This is the switching element of a thyristor: 1300 V in both directions, 320 A mean, triggered at its centre. It is pressed with up to 9 kN.

Take the top of its carrier as zero. The carrier is a molybdenum disc, 35 mm across and 1.8 mm thick, and the element is bonded to it over its whole underside. On top lies a silver washer, 29 mm outside with a 5 mm window, through which a 1.2 mm contact touches the centre. A rubber lip also rests on the top face, between 29.2 and 30.4 mm across. The edge will be covered with silicone afterwards.

Material is bought as slices with their four layers already diffused; we have no diffusion step. The junctions come out at the edge, where the field is strongest. The element must work up to 125 °C. Yearly need is 20,000.

The edge decides the voltage: where the junctions meet the surface, the field has to be spread over a longer path than a square cut gives.

The wafer is cut from a four-layer silicon slice, 34 mm across and 0.5 mm thick, which leaves 0.5 mm of carrier showing all round. It is alloyed to the molybdenum while bare and square-edged, so the fragile bevels never go through the furnace. Only then is the edge ground, the top metallised and the edge etched.

There are two bevels. The lower one is 0.35 mm wide and 0.36 mm high, about 46°. The upper one is 1 mm wide at only 8°, which stretches the upper junction's edge over a long shallow slope.

The flat top is still 31.3 mm across. The rubber lip rests fully on it, and the washer's edge stays 1.15 mm inside the bevel. The washer's 641 mm² puts 9000 / 641 = 14 MPa on the silicon.

The part in OpenSCAD (millimetres):

```openscad
// Wafer. Anode below; on top the gate in the centre, and the cathode round it.

$fn = 180;

wafer_d = 34;
wafer_t = 0.5;
// widths of the two bevels, and the slope of the flat one
steep_bevel = 0.35;
flat_bevel = 1.0;
flat_bevel_angle = 8;

// The two bevels that spread the field where the junctions reach the edge.
knee = wafer_d / 2 - steep_bevel;
wafer_edge = [
    [wafer_d / 2, 0],
    [knee, wafer_t - flat_bevel * tan(flat_bevel_angle)],
    [knee - flat_bevel, wafer_t]
];

rotate_extrude()
    polygon(concat([[0, 0]], wafer_edge, [[0, wafer_t]]));
```
